- Belly door of a 71 g flying toy. It is opened with a screwdriver for every charge and must shed no loose parts.
- Datum in mm: x = 0 in the middle, y = 0 at the bay's front wall (inside), z = 0 at the rim that the door closes.
- Bay: 26.4 wide and 46.2 long inside, with 1.2 mm walls.
- Front ledges: at x = ±7.5, 4.4 wide, reaching back to y = 1.2, from z = 0 to 1.
- Rear: an M2 threaded insert at y = 49.2, in a boss 5.7 mm across.
- A foam pad of 20 x 26 mm, 3 mm thick, lies on the door and is squeezed to 2.2 mm by the cell.
- The floor is 5.9 mm below the rim; the belly may strike it in a hard landing.
- 50,000 doors a year.

One screw is enough if the front end hooks in. Two hooks pass behind the ledges and grip by 1.0 mm, with 0.1 mm of play in height. The door slides forward into place, then swings no further once the rear screw is in.

It is injection moulded in black ABS. Windows through the plate under the hooks' noses let the mould form their undersides without slides.

The screw hole is 1.7 mm, smaller than an M2 thread. A necked screw is run through it once and then cannot fall out.

The plate is only 1 mm thick, so two skids, 2 mm deep and 43 mm long, stiffen it. They lie under the bay's side walls and pass a landing into them. The screw's pan head is 1.7 mm high, and would strike a flat floor 0.5 mm before skids of 1.2 mm; at 2 mm they stand 0.3 mm below the head, and 2.9 mm clear of the floor when the toy stands on its legs. Two small guides inside the walls keep the door from shifting sideways.

The model, in build123d:

```python
"""Cell door. Here the bay's front wall is at y = -16, so each y is 16 less than from the brief's datum; x and z are the same, and +z points into the bay."""

import math
from build123d import *

WALL = 1
DRAFT = 1
PLAY = 0.1
CELL_W = 25
CELL_L = 37
PAD_T = 3
PAD_SQUEEZE = 0.8
BAY_W, BAY_FRONT, BAY_R, BAY_WALL, PLUG_ROOM = CELL_W + 1.4, -16, 1.5, 1.2, 7
CELL_Y = BAY_FRONT + PAD_T - PAD_SQUEEZE
BAY_REAR = CELL_Y + CELL_L + PLUG_ROOM
HOOK_X, HOOK_W, HOOK_REACH, HOOK_T = 7.5, 4, 1.2, 1
SKID_W, SKID_H = 1.1, 2  # two skids under the bay's walls stiffen the door, and take a belly landing before the screw's head does
DOOR_SCREW_Y, DOOR_EAR_D = BAY_REAR + 3, 6
DOOR_HOLE_D = 1.7


def tan(degrees):
    return math.tan(math.radians(degrees))


def block(x, y, z0, z1, length, width, radius, draft=DRAFT):
    """A drafted block with round corners from z0 to z1; its sizes hold at z1."""
    grow = abs(z1 - z0) * tan(draft)
    with BuildPart() as part:
        for z, more in ((z0, grow), (z1, 0)):
            with BuildSketch(Plane((x, y, z))):
                RectangleRounded(length + 2 * more, width + 2 * more, radius + more)
        loft(ruled=True)
    return part.solid()


BAY_Y, BAY_L = (BAY_FRONT + BAY_REAR) / 2, BAY_REAR - BAY_FRONT
HOOK_Y = BAY_FRONT + HOOK_REACH + 2 * PLAY  # front of the hooks' stems


def door_windows():
    """The openings under the hooks' noses."""
    return [block(side * HOOK_X, HOOK_Y - HOOK_REACH / 2 - 0.05, -WALL - 1, HOOK_T + PLAY, HOOK_W + 0.2, HOOK_REACH + 0.1, 0.1, 0.6) for side in (1, -1)]


with BuildPart() as door:
    with BuildSketch(Plane.XY) as outline:
        with Locations((0, BAY_Y)):
            RectangleRounded(BAY_W + 2 * BAY_WALL, BAY_L + 2 * BAY_WALL, BAY_R + BAY_WALL)
        with Locations((0, DOOR_SCREW_Y - 1)):
            SlotOverall(DOOR_EAR_D + 2, DOOR_EAR_D, rotation=90)
    extrude(amount=-WALL, taper=3)
    add([block(side * HOOK_X, HOOK_Y - HOOK_REACH / 2 + HOOK_T / 2, 0, 2 * HOOK_T + PLAY, HOOK_W, HOOK_REACH + HOOK_T, 0.2) for side in (1, -1)])  # hooks
    add([block(side * (BAY_W / 2 - 0.7), BAY_FRONT + 3.2, 0, 1.2, 1, 3, 0.3) for side in (1, -1)])  # guides between the bay's walls
    add([block(side * (BAY_W + SKID_W / 2) / 2, BAY_Y, -WALL, -WALL - SKID_H, SKID_W, BAY_L - 2 * BAY_R, 0.5, 3) for side in (1, -1)])  # skids
    add(door_windows(), mode=Mode.SUBTRACT)
    with Locations((0, DOOR_SCREW_Y)):
        Hole(DOOR_HOLE_D / 2)

result = door.part
```
